- Runner and side stiffener of a fibre drawer. It also holds the pin about which the open drawer is restrained.
- Datum: the pin's axis, which is level and crosses the direction of travel.
- Pin: 4.5 mm knurled shank pressed in from outside; its 6 mm head seats on the arm.
- Drawer floor: 1.5 mm steel sheet, underside 4 mm above the axis. Its flat part runs from 6 to 222.5 mm ahead of it. The arm is welded to it.
- Rail: a nylon ledge 4 mm below the axis, 6 mm wide; the rail's upright face must clear the arm by 0.7 mm.
- Open, the drawer tips over the ledge's nose, 19 mm ahead of the axis.
- Load: 700 N at the pin.
- Travel: 310 mm, by hand.
- Number needed: 8,000 a year.

Between floor and ledge there are 8 mm, so the arm is 8 mm high and its underside is the running face. It is 5 mm wide, to stay on the 6 mm ledge with the side gap.

The worst section is at the nose: 700 x 19 = 13,300 N·mm on 5 x 8² / 6 = 53 mm³ gives 250 MPa. That is under the 355 MPa yield of S355 even without help from the floor. Bright flat bar has this section ready-made, with straight running faces, so the arm is only sawn to 226.5 mm and deburred. Its long corners have a 0.5 mm radius.

The 4.5 mm hole is at mid-height, and the bar ends 4 mm behind its centre. This leaves 1.75 mm of steel above, below and behind. The hole is drilled after welding, in line with the one on the drawer's other side, so that both pins share one axis.

The model, in OpenSCAD:

```openscad
// Pivot arm. The drawer's side edge and runner; the pin's hole is at the origin.

$fn = 96;

T = 1.5;  // thickness
R = 1.5;  // inside radius of a bend
BEND = R + T;
RELIEF = BEND + 0.5;  // where a flange stops short of another bend
LEDGE_Z = 3.5;
SHANK_D = 4.5;
PIN_LEVER = 19;  // the pin behind the nose
PIN_RISE = 4;  // and above it
PLATE_Z = 13;
REST_Y = 207;  // lies on the nose when the drawer is out
PIN_Y = REST_Y + PIN_LEVER;
// bright flat bars under the edges
ARM_W = 5;
ARM_H = PLATE_Z - T - LEDGE_Z;
ARM_R = 0.5;
ARM_L = PIN_Y + PIN_RISE - RELIEF;

module arm() {
    translate([0, PIN_RISE, 0])
        rotate([90, 0, 0])
            linear_extrude(ARM_L)
                offset(r = ARM_R)
                    square([ARM_W - 2 * ARM_R, ARM_H - 2 * ARM_R], center = true);
}

module pin_hole() {
    rotate([0, 90, 0])
        cylinder(d = SHANK_D, h = 2 * ARM_W, center = true);
}

difference() {
    arm();
    pin_hole();
}
```
